- Holds a server fan on the chassis wall; locks and releases by hand, without tools.
- Datum: fan axis; wall face z = 0, fan toward +z; locking slide 6 mm toward +x.
- Wall, 1 mm steel: D holes 9 mm wide at (-47.8, ±31) and (24.5, ±40.3). Each has a straight edge 4.7 mm past centre toward +x, then a slot 3.4 wide, 3 long.
- Wall windows at (-53.8, ±15.8), 5.4 mm along x, 4 across.
- Four rubber mounts on an 82.5 mm square: heads 8.6 mm across, 2.2 thick, clear of the wall; necks 4 mm, 1.3 long, entering sideways.
- Fan: 92 mm square from z = 7, barrel radius 45.7, throat 88.4 across.
- Room: 135 mm along x including the slide, 105 across.
- Loads: 47 N shock, any direction; release by one finger, 15 N at most.
- Flame class V-0; 100,000 a year.

One moulding does the holding and the locking, which saves a separate spring. PC-ABS V0 is tough enough for arms that bend.

- **Studs:** 7.8 mm heads pass the D holes. A 3 mm neck enters the slot, and the solid back behind it stops on the straight edge after 6 mm. The heads' undersides rise at 22° to draw the plate in.
- **Catches:** two, 3.5 mm wide and 1.4 high, ramped in front and square behind. The shock puts 47 / (2 × 3.5 × 1) = 7 MPa on them.
- **Latch:** 1.8 mm arms carry a dished pad. A fin stops on the fan's barrel, 5 mm away, before the arms bend too far.
- **Mount seats:** pockets 4 mm deep sink the heads. The necks snap through a V and a 3.2 mm slot into 4 mm round seats.
- **Plate:** 3 mm with a 5.5 mm rim and an 88 mm opening.
- **Mould:** windows under the stud heads let the core form them, so it needs no slides.

The model, in FreeCAD:

```python
"""Bracket."""

import math
import FreeCAD as App
import Part
from FreeCAD import Vector

DRAFT = 1
PITCH = 82.5
WIDTH, HEIGHT, PLATE, RIM_H, RIM_W, OPENING_R = 96.6, 94, 3, 5.5, 1.6, 44
POCKET_W, POCKET_H, NECK_D, NECK_SLOT, MOUTH_W, EDGE_R = 10.4, 4, 4, 3.2, 6.4, 1.4
STUDS = [(x, s * y) for x, y in ((-41.8, 31), (30.5, 40.3)) for s in (1, -1)]
STUD_D, STUD_FOOT_D, STUD_H, STUD_BACK = 7.8, 8.5, 3.2, 1.3
WALL_GAP, STUD_NECK, LEAD_IN = 1.2, 3, 22  # the heads' undersides ramp at this angle, and draw the bracket onto the wall against the catches
ROOT_X, ROOT_Y, RELIEF_W, LATCH_TAPER, ARM_W, RING_W = -41.3, 22, 2.5, 13.5, 7, 2
ARM_T, RAMP_L = 1.8, 2.4  # the necks are as thick as the plate and run out into thinner arms; both bend
KNEE_X, WEB_X, PAD_TIP_X, PAD_Z, PAD_T, RIB_Z, RIB_T = -56.6, -59.2, -64.7, 16.5, 1.8, 3.5, 1.3
DISH_R, DISH, LATCH_WINDOW_X = 42, 2.7, -50.4
CATCH_X, CATCH_L, CATCH_FLAT, CATCH_Y, CATCH_W, CATCH_H = -56.3, 5, 1.2, 15.8, 3.5, 1.4
STOP_X, STOP_Z, STOP_T = LATCH_WINDOW_X - 0.1, 25, 2  # a fin that meets the fan's barrel before the arms are overstrained


def polygon(points):
    """A flat face through these corners."""
    return Part.Face(Part.makePolygon(points + points[:1]))


def prism(profile, reach):
    """An (x, z) profile extruded this far to both sides of y = 0."""
    return polygon([Vector(x, -reach, z) for x, z in profile]).extrude(Vector(0, 2 * reach, 0))


def drafted(bottom, top, height, z=0):
    """A solid with flat sides between two (x, y) outlines."""
    low = [Vector(x, y, z) for x, y in bottom]
    high = [Vector(x, y, z + height) for x, y in top]
    faces = [polygon(low), polygon(high)]
    for i in range(len(low)):
        faces.append(polygon([low[i - 1], low[i], high[i], high[i - 1]]))
    return Part.makeSolid(Part.makeShell(faces))


def block(length, width, height, center, draft=DRAFT):
    """A block on a centred base, with draft on its four sides."""
    def outline(inset):
        a, b = length / 2 - inset, width / 2 - inset
        return [(center.x + i * a, center.y + j * b) for i, j in ((-1, -1), (1, -1), (1, 1), (-1, 1))]

    return drafted(outline(0), outline(height * math.tan(math.radians(draft))), height, center.z)


def slot(radius, height, length):
    """A drafted slot, round about the z axis and running out along y."""
    top = radius - height * math.tan(math.radians(DRAFT))
    straight = prism([(-radius, 0), (radius, 0), (top, height), (-top, height)], length / 2)
    return Part.makeCone(radius, top, height).fuse(straight.translated(Vector(0, length / 2, 0)))


def uprights(shape):
    """The vertical edges."""
    return [e for e in shape.Edges if e.BoundBox.ZLength > 1]


def nearest_edge(shape, point):
    """The edge whose middle is nearest to the point."""
    return min(shape.Edges, key=lambda e: e.CenterOfMass.distanceToPoint(point))


def latch_plan(inset=0, tip=PAD_TIP_X):
    """The latch's converging outline."""
    half = [(x, ROOT_Y - inset + (x - ROOT_X) * math.tan(math.radians(LATCH_TAPER))) for x in (ROOT_X, tip)]
    return half + [(x, -y) for x, y in half[::-1]]


def latch_envelope(tip, height):
    """The latch's outline drawn up with draft, its two tip corners rounded."""
    slope = math.radians(LATCH_TAPER)
    x, y = latch_plan(EDGE_R / math.cos(slope), tip + EDGE_R)[1]
    shrink = height * math.tan(math.radians(DRAFT))

    def outline(inset):
        r = EDGE_R - inset
        half = [
            latch_plan(inset / math.cos(slope))[0],
            (x - r * math.sin(slope), y + r * math.cos(slope)),
            (x - r, y),
        ]
        return half + [(u, -v) for u, v in half[::-1]]

    corners = [Part.makeCone(EDGE_R, EDGE_R - shrink, height, Vector(x, s * y, 0)) for s in (1, -1)]
    return drafted(outline(0), outline(shrink), height).fuse(corners)


def latch():
    """Arms, web, dished finger pad with its two ribs, and the stop fin."""
    back = PAD_Z + PAD_T
    fin = prism(
        [(KNEE_X + 1, 1), (STOP_X, 1), (STOP_X, STOP_Z), (STOP_X - 2, STOP_Z), (WEB_X + 1, back)],
        STOP_T,
    ).common(block(PAD_Z, STOP_T, STOP_Z, Vector(STOP_X - PAD_Z / 2, 0, 0), DRAFT / 2))

    grow = back * math.tan(math.radians(DRAFT)) / math.cos(math.radians(LATCH_TAPER))
    between = drafted(latch_plan(RIB_T, PAD_TIP_X - 2), latch_plan(RIB_T + grow, PAD_TIP_X - 2), back)
    ribs = prism(
        [(KNEE_X, RIB_Z - 1), (WEB_X + 1, PAD_Z + 1), (PAD_TIP_X, PAD_Z + 1), (PAD_TIP_X, PAD_Z)],
        ROOT_Y,
    ).cut(between)

    side = prism(
        [
            (ROOT_X, 0), (ROOT_X, ARM_T), (KNEE_X + 1.7, ARM_T), (WEB_X + 1.7, back),
            (PAD_TIP_X, back), (PAD_TIP_X, PAD_Z), (WEB_X, PAD_Z), (KNEE_X, 0),
        ],
        ROOT_Y,
    )
    side = side.makeFillet(2.2, [nearest_edge(side, Vector(KNEE_X, 0, 0))])
    side = side.makeFillet(0.8, [nearest_edge(side, Vector(KNEE_X + 1.7, 0, ARM_T))])

    dish = Part.makeCylinder(DISH_R, PAD_T, Vector(PAD_TIP_X + DISH - DISH_R, 0, back), Vector(0, 0, -1))
    return ribs.fuse(side).common(latch_envelope(PAD_TIP_X - 0.4, back)).cut(dish).fuse(fin)


def at_mounts(shape):
    """Copies at the four mounts, open to the top and bottom edges."""
    turned = shape.rotated(Vector(0, 0, 0), Vector(0, 0, 1), 180)
    return [
        s.translated(Vector(x, y, 0))
        for s, y in ((shape, PITCH / 2), (turned, -PITCH / 2))
        for x in (-PITCH / 2, PITCH / 2)
    ]


def mouth():
    """Each mount's neck snaps through a V into its seat."""
    edge, neck = (HEIGHT - PITCH) / 2, NECK_SLOT / 2
    half = [(neck, 0), (neck, edge - 2), (MOUTH_W / 2, edge), (POCKET_W / 2, edge), (POCKET_W / 2, edge + 1)]
    reach = POCKET_W / 2 - 1
    outline = half + [(-x, y) for x, y in half[::-1]]
    opening = polygon([Vector(x, y, POCKET_H) for x, y in outline]).extrude(Vector(0, 0, RIM_H))
    corners = [
        e for e in uprights(opening)
        if abs(e.CenterOfMass.x) < reach and 1 < e.CenterOfMass.y < edge + 0.5
    ]
    return opening.makeFillet(EDGE_R, corners).fuse(
        Part.makeCylinder(NECK_D / 2, RIM_H, Vector(0, 0, POCKET_H))
    )


def stud_window():
    """Steel comes through this to form the underside of a stud's head."""
    height, radius = RIM_H + WALL_GAP, STUD_FOOT_D / 2 + 0.05
    flare = height * math.tan(math.radians(DRAFT))
    back = block(STUD_D, 2 * STUD_D, height, Vector(-STUD_BACK - STUD_D / 2, 0, -WALL_GAP))
    neck = slot(STUD_NECK / 2, height, 2 * STUD_BACK)
    neck = neck.rotated(Vector(0, 0, 0), Vector(0, 0, 1), 90).translated(Vector(0, 0, -WALL_GAP))
    return (
        Part.makeCone(radius + flare, radius, height, Vector(0, 0, RIM_H), Vector(0, 0, -1))
        .cut(back)
        .cut(neck)
    )


def lead_in():
    """The wedge that is missing under the front of a stud's head."""
    run = (STUD_FOOT_D - STUD_NECK) / 2
    wedge = prism([(0, 0), (run, -run * math.tan(math.radians(LEAD_IN))), (run, 0)], STUD_D)
    return wedge.translated(Vector(STUD_NECK / 2, 0, -WALL_GAP))


def relief_outline(z):
    """The slot beside the latch at height z, widening with the draft."""
    grow = z * math.tan(math.radians(DRAFT))
    root, tip = [Vector(x, y, z) for x, y in latch_plan(grow / math.cos(math.radians(LATCH_TAPER)))[:2]]
    outer = relief_y + grow
    middle = Vector(ROOT_X + RELIEF_W / 2 + grow, ROOT_Y + RELIEF_W / 2, z)
    outer_root, outer_tip = Vector(ROOT_X, outer, z), Vector(PAD_TIP_X, outer, z)
    return Part.Wire([
        Part.LineSegment(tip, root).toShape(),
        Part.Arc(root, middle, outer_root).toShape(),
        Part.LineSegment(outer_root, outer_tip).toShape(),
        Part.LineSegment(outer_tip, tip).toShape(),
    ])


relief_y = ROOT_Y + RELIEF_W
stud_profile = [
    (0, 0), (STUD_FOOT_D / 2, 0), (STUD_D / 2 + 0.04, -WALL_GAP), (STUD_D / 2, -STUD_H), (0, -STUD_H),
]
stud = polygon([Vector(x, 0, z) for x, z in stud_profile]).revolve(Vector(0, 0, 0), Vector(0, 0, 1), 360)
stud = stud.makeFillet(0.7, [e for e in stud.Edges if e.BoundBox.ZMax < -STUD_H + 0.1])
stud = stud.cut(lead_in())

bracket = block(WIDTH, HEIGHT, RIM_H, Vector(0, 0, 0))

# cored from behind
core = Part.makeBox(
    WIDTH - 2 * RIM_W, HEIGHT - 2 * RIM_W, RIM_H,
    Vector(RIM_W - WIDTH / 2, RIM_W - HEIGHT / 2, PLATE),
)
seat_r = POCKET_W / 2 + RIM_W
seat = Part.makeCylinder(seat_r, RIM_H, Vector(0, 0, PLATE)).fuse(
    Part.makeBox(2 * seat_r, POCKET_W, RIM_H, Vector(-seat_r, 0, PLATE))
)
core = core.cut(at_mounts(seat)).cut(
    Part.makeBox(
        2 * (WIDTH / 2 + ROOT_X), 2 * (relief_y + RIM_W), RIM_H,
        Vector(-WIDTH - ROOT_X, -relief_y - RIM_W, PLATE),
    )
)
bracket = bracket.cut(core)

# ramp from the necks down to the arms
ramp = prism(
    [(-WIDTH, ARM_T), (ROOT_X - RAMP_L, ARM_T), (ROOT_X, PLATE), (ROOT_X, RIM_H), (-WIDTH, RIM_H)],
    relief_y,
)
bracket = bracket.cut(ramp)

# bay for the latch, ending in two relief slots
relief = Part.makeLoft([relief_outline(0), relief_outline(RIM_H)], True, True)
bracket = bracket.cut(relief).cut(relief.mirror(Vector(0, 0, 0), Vector(0, 1, 0)))
bracket = bracket.fuse(latch())

window = polygon([Vector(x, y, 0) for x, y in latch_plan(ARM_W, LATCH_WINDOW_X)]).extrude(Vector(0, 0, RIM_H))
window = window.cut(Part.makeCylinder(OPENING_R + RING_W, RIM_H))
window = window.makeFillet(0.8, uprights(window))
bracket = bracket.cut(window).cut(Part.makeCylinder(OPENING_R, RIM_H))

for pocket in at_mounts(slot(POCKET_W / 2, POCKET_H, POCKET_W)):
    bracket = bracket.cut(pocket)
for opening in at_mounts(mouth()):
    bracket = bracket.cut(opening)

for x, y in STUDS:
    bracket = bracket.fuse(stud.translated(Vector(x, y, 0))).cut(stud_window().translated(Vector(x, y, 0)))

for y in (-CATCH_Y, CATCH_Y):
    catch = prism(
        [(0, -CATCH_H), (CATCH_FLAT, -CATCH_H), (CATCH_L, 0), (CATCH_L, ARM_T), (0, ARM_T)],
        CATCH_W / 2,
    )
    bracket = bracket.fuse(catch.translated(Vector(CATCH_X, y, 0)))

result = bracket.removeSplitter()
Part.show(result)
```
